A rubber track is driven by rings, one screwed to each face of a sprocket disc. Design the ring; 400 are needed yearly.

Distances run outward from the disc's face. The disc is 198 mm across, and the belt lies on its rim. It offers a 115.8 mm pilot, at least 3 mm high, and nine M6 threads on a 162 mm circle. The belt's inner lugs are 18 mm high, 42 mm long at the foot and 18 at the tip, one for each ninth of a turn. Their row spans 7.5 to 44.5 mm from the disc's face.

A road wheel's flank can rise past the ring at 46 mm, and a skid turn may push it several millimetres closer. Peak belt pull is 1,100 N, shared by two rings. Mud and grit get in everywhere and must not pack between the teeth.

Mud packs into closed pockets, so the teeth stand free: nine round posts on a thin flange, with open space between them.

On the 162 mm circle the lugs repeat every 56.5 mm and their tips are 18 mm long. That leaves about 38 mm, and a 28 mm tooth enters with play. Even with the whole 1,100 N on one tooth, 17 mm from its root, the bending stress is only about 9 MPa, so aluminium is strong enough. Hard anodising is there for the grit.

The flange is 198 mm across, like the disc, so it also carries the belt. It is 6 mm thick, which leaves 1.5 mm beside the lugs. The teeth end at 36 mm. With M6 button heads on them, 6.7 mm remains to the wheel.

Each tooth has a 6.6 mm hole for a long screw into the disc, so it is clamped along its own axis. The ring is turned with a ridge, and the teeth are milled out of that ridge.

The part in CadQuery (millimetres):

```python
"""Toothed ring. Its flange carries the belt beside the disc and guides one row of lugs. Its nine round teeth drive that row, and mud falls out between them."""

import cadquery as cq

CLEAR = {3: 3.4, 4: 4.5, 5: 5.5, 6: 6.6, 8: 9, 12: 12.5, 16: 16.5}
SPROCKET_D = 198
TEETH, RIM_CIRCLE, TOOTH_D, TOOTH_EDGE = 9, 162, 28, 1  # round teeth stand out from the flange's outer face, each with a screw through it
TOOTH_U = 46  # their ends, from the middle of the disc's thickness: with the screws' heads they pass between the rear road wheels when these rise, also while a turn bends the arm aside
DISC_U = 10  # the disc's face, from the same middle; the ring's z = 0 lies on it
RING_FLANGE = 6
RING_BORE = 116
RING_T, RING_SCREW = TOOTH_U - DISC_U, 6


ring = (
    cq.Workplane("XY")
    .circle(SPROCKET_D / 2)
    .circle(RING_BORE / 2)
    .extrude(RING_FLANGE)
    .edges("%CIRCLE")
    .chamfer(1)
)

teeth = (
    cq.Workplane("XY", origin=(0, 0, RING_FLANGE))
    .polarArray(RIM_CIRCLE / 2, 0, 360, TEETH)
    .circle(TOOTH_D / 2)
    .extrude(RING_T - RING_FLANGE)
)
ring = ring.union(teeth).faces(">Z").edges().chamfer(TOOTH_EDGE)

screw_holes = (
    cq.Workplane("XY")
    .polarArray(RIM_CIRCLE / 2, 0, 360, TEETH)
    .circle(CLEAR[RING_SCREW] / 2)
    .extrude(RING_T)
)

result = ring.cut(screw_holes)
```
